To report a tow tractor's true steering angle, an encoder is driven from the steering ring gear: 114 teeth, module 3, 20°, 199.5 mm from the encoder's axis. This part links the two. Below its shoulder the encoder's shaft is 10 mm thick and 20 mm long, with a 3 mm key and an M4 end thread for a screw with a 12 mm washer. The ring's teeth lie 35 to 59 mm below that shoulder. A 36 mm hole in the mounting plate surrounds the shaft down to 8 mm below the shoulder, and the part goes on from underneath. It turns ±540° and drives only the encoder, but must never slip. The yearly need is 200.

The ring's teeth start 15 mm below the end of the encoder's shaft, so the pinion has to reach down to them. I give it a long hub of 28 mm diameter, which enters the 36 mm hole with 4 mm all round, and put the teeth at its foot, from 38 to 53 mm below the shoulder. The centre distance calls for 19 teeth; 15 mm of face is ample for turning an encoder.

With so little load, C45 needs no hardening. The part is turned, reamed, broached and hobbed, then blackened.

The bore is 20.5 mm long, half a millimetre longer than the shaft, so the end screw pulls the hub against the shoulder. A 16 mm recess from below gives the washer and a key for the screw their way in, and leaves 6 mm of wall. The keyway keeps the angle true even if the screw loosens.

CAD program (CadQuery, mm):

```python
"""Encoder pinion. z points up: the encoder's shoulder lies at z = 57, and the part's lower end at z = 4."""

import math
import cadquery as cq


def cos(degrees):
    return math.cos(math.radians(degrees))


def sin(degrees):
    return math.sin(math.radians(degrees))


def polar(radius, angle):
    return radius * cos(angle), radius * sin(angle)


DECK_Z = 390
CASE_TOP = 312
GEAR_LID_T = 27
MOTOR_Z = CASE_TOP + GEAR_LID_T
KEYS = {10: (3, 3, 14), 19: (6, 6, 20), 20: (6, 6, 22), 25: (8, 7, 22), 34: (10, 8, 32)}  # DIN 6885 by shaft: width, height, length
KEY_DEPTH = {3: (1.8, 1.4), 6: (3.5, 2.8), 8: (4, 3.3), 10: (5, 3.3)}  # in shaft and hub
RING_M = 3
STEER_TEETH = 19
DRIVE_T = 20
DRIVE_TOP = DECK_Z + DRIVE_T
STEER_PINION_Z = MOTOR_Z + 2
ENCODER_SHAFT = 10
ENCODER_PILOT_L = 10
ENCODER_SHOULDER = -ENCODER_PILOT_L - 2
ENCODER_SEAT = 20


def tip_radius(module, teeth):
    return module * (teeth + 2) / 2


BACKLASH = 0.06  # of the module, off each gear
PINION_TIP = tip_radius(RING_M, STEER_TEETH)
ENCODER_FACE, ENCODER_HUB = (4, 19), DRIVE_TOP + ENCODER_SHOULDER - STEER_PINION_Z
ENCODER_RECESS = (16, ENCODER_HUB - ENCODER_SEAT - 0.5)


def teeth(plane, module, count):
    """An involute gear of 20 degrees with a tooth on +x."""
    pitch, base = module * count / 2, module * count / 2 * cos(20)
    root, tip = pitch - 1.25 * module, pitch + module
    involute = lambda r: math.sqrt(r * r / base ** 2 - 1) - math.acos(base / r)
    half = lambda r: math.degrees((math.pi / 2 - BACKLASH) / count + involute(pitch) - involute(max(r, base)))
    low = max(root, base)
    radii = [low + (tip - low) * (k / 4) ** 1.5 for k in range(5)]
    step = 360 / count
    gear = plane.moveTo(*polar(root, -half(low)))
    for k in range(count):
        mid = k * step
        if low > root:
            gear = gear.lineTo(*polar(low, mid - half(low)))
        gear = gear.spline([polar(r, mid - half(r)) for r in radii[1:]], includeCurrent=True)
        gear = gear.threePointArc(polar(tip, mid), polar(tip, mid + half(tip)))
        gear = gear.spline([polar(r, mid + half(r)) for r in radii[-2::-1]], includeCurrent=True)
        if low > root:
            gear = gear.lineTo(*polar(root, mid + half(low)))
        gear = gear.threePointArc(polar(root, mid + step / 2), polar(root, mid + step - half(low)))
    return gear.close()


face_width = ENCODER_FACE[1] - ENCODER_FACE[0]
lower_end = cq.Workplane("XY", origin=(0, 0, ENCODER_FACE[0]))
blank = lower_end.circle(PINION_TIP + 0.01).extrude(face_width).edges("%CIRCLE").chamfer(0.5)
hub = (
    cq.Workplane("XY", origin=(0, 0, ENCODER_FACE[1]))
    .circle(14)
    .extrude(ENCODER_HUB - ENCODER_FACE[1])
    .faces(">Z")
    .edges()
    .chamfer(0.5)
)

bore = cq.Workplane("XY").circle(ENCODER_SHAFT / 2).extrude(ENCODER_HUB)
recess = cq.Workplane("XY").circle(ENCODER_RECESS[0] / 2).extrude(ENCODER_RECESS[1])
key_width = KEYS[ENCODER_SHAFT][0]
key_reach = ENCODER_SHAFT / 2 + KEY_DEPTH[key_width][1]
keyway = cq.Workplane("XY").box(key_reach, key_width, ENCODER_HUB, centered=(False, True, False))

result = (
    teeth(lower_end, RING_M, STEER_TEETH)
    .extrude(face_width)
    .intersect(blank)
    .union(hub)
    .cut(bore)
    .cut(recess)
    .cut(keyway)
)
```
